An antenna mast on a drone must tilt outward by 45°, so that the cover beside it can be lifted off, and then stand firmly upright again. You are designing the joint's moving half.

Heights are from the hub's top plate. The fixed foot has a floor at 4, a slot 6.2 wide between cheeks that rise to 19.5, and a 3 mm cross pin at 8. The cheeks are 14 long, centred on the pin, and their upper corners are rounded at 6. An M3 thumb screw comes through one cheek at 15; its tip locks the mast. The mast is an 8 mm tube, bonded in. With its antenna it weighs 0.2 kg, centred about 150 above the pin, and shakes at 2 g. No tools in the field.

A round head for the tube and a flat tang for the slot make this a turned piece in 6061, with the tang milled afterwards.

The tang is 6 thick in the 6.2 slot. The thumb screw's tip enters a seat, 3.2 wide and 2 deep, and presses the tang against the far cheek, which takes up the play. Shaking gives 4 N × 150 mm = 0.6 N m, or 86 N on the tip, 7 mm above the pin.

The tang's lower end has two flats. Its heel stands on the foot's floor when the mast is upright, and its toe lands there at 45°, so the foot itself stops both movements. Between them the tang is rounded about the pin at 3.6, which clears the floor by 0.4.

The head is 14 across and starts at 20, just over the cheeks. The tube sits 12 deep in an 8.1 bore.

CAD program (OpenSCAD, mm):

```openscad
// Mast knuckle.

$fn = 96;

GLUE_GAP = 0.1;
LEAD_IN = 0.5;
RUNNING_PLAY = 0.05;  // on the diameter of a hole that turns on a bought pin
MAST_D = 8;
FOOT_T = 4;
// the mast tilts outward, so that the cover lifts off
TILT_Z = 8;
TILT_PIN_D = 3;
TILT_ANGLE = 45;
LOCK_Z = 15;
LOCK_SEAT_D = 3.2;
LOCK_SEAT = 2;
// the knuckle's flat end
TANG_L = 12;
TANG_T = 6;
TANG_HUB_R = 3.6;
KNUCKLE_D = 14;
KNUCKLE_Z = 20;
KNUCKLE_SEAT_Z = 22;
KNUCKLE_TOP = 34;
EPS = 0.01;

function polar(r, angle) = [r * cos(angle), r * sin(angle)];

// Where a line from the point touches the circle; side 1 turns left about the centre.
function tangent(point, centre, r, side) =
    let (d = point - centre)
    centre + polar(r, atan2(d.y, d.x) + side * acos(r / norm(d)));

// Widens upward to the face at z = 0.
module lead_in(d, size = LEAD_IN) {
    translate([0, 0, -size])
        cylinder(h = size + EPS, r1 = d / 2, r2 = d / 2 + size + EPS);
}

TANG_TOE_Z = TILT_Z + TANG_L / 2 * tan(TILT_ANGLE) - (TILT_Z - FOOT_T) / cos(TILT_ANGLE);
MAST_KNUCKLE = [
    [KNUCKLE_D / 2, KNUCKLE_Z],
    [KNUCKLE_D / 2, KNUCKLE_TOP - 1],
    [KNUCKLE_D / 2 - 1, KNUCKLE_TOP]
];

// The heel stands on the foot when the mast is upright, the toe when it is tilted.
module tang_side() {
    pin = [0, TILT_Z];
    heel = [-TANG_L / 2, FOOT_T];
    toe = [TANG_L / 2, TANG_TOE_Z];
    polygon([
        [-TANG_L / 2, KNUCKLE_Z + EPS],
        heel,
        tangent(heel, pin, TANG_HUB_R, 1),
        tangent(toe, pin, TANG_HUB_R, -1),
        toe,
        [TANG_L / 2, KNUCKLE_Z + EPS]
    ]);
    translate(pin)
        circle(TANG_HUB_R);
}

seat_d = MAST_D + GLUE_GAP;

module knuckle() {
    difference() {
        union() {
            rotate_extrude()
                polygon(concat([[0, KNUCKLE_Z]], MAST_KNUCKLE, [[0, KNUCKLE_TOP]]));
            rotate([90, 0, 0])
                linear_extrude(height = TANG_T, center = true)
                    tang_side();
        }

        // mast seat
        translate([0, 0, KNUCKLE_SEAT_Z])
            cylinder(h = KNUCKLE_TOP - KNUCKLE_SEAT_Z + EPS, d = seat_d);
        translate([0, 0, KNUCKLE_TOP])
            lead_in(seat_d);

        // tilt pin
        translate([0, 0, TILT_Z])
            rotate([90, 0, 0])
                cylinder(h = TANG_T + 2 * EPS, d = TILT_PIN_D + RUNNING_PLAY, center = true);

        // lock seat
        translate([0, -TANG_T / 2 + LOCK_SEAT, LOCK_Z])
            rotate([90, 0, 0])
                cylinder(h = LOCK_SEAT + EPS, d = LOCK_SEAT_D);
    }
}

knuckle();
```
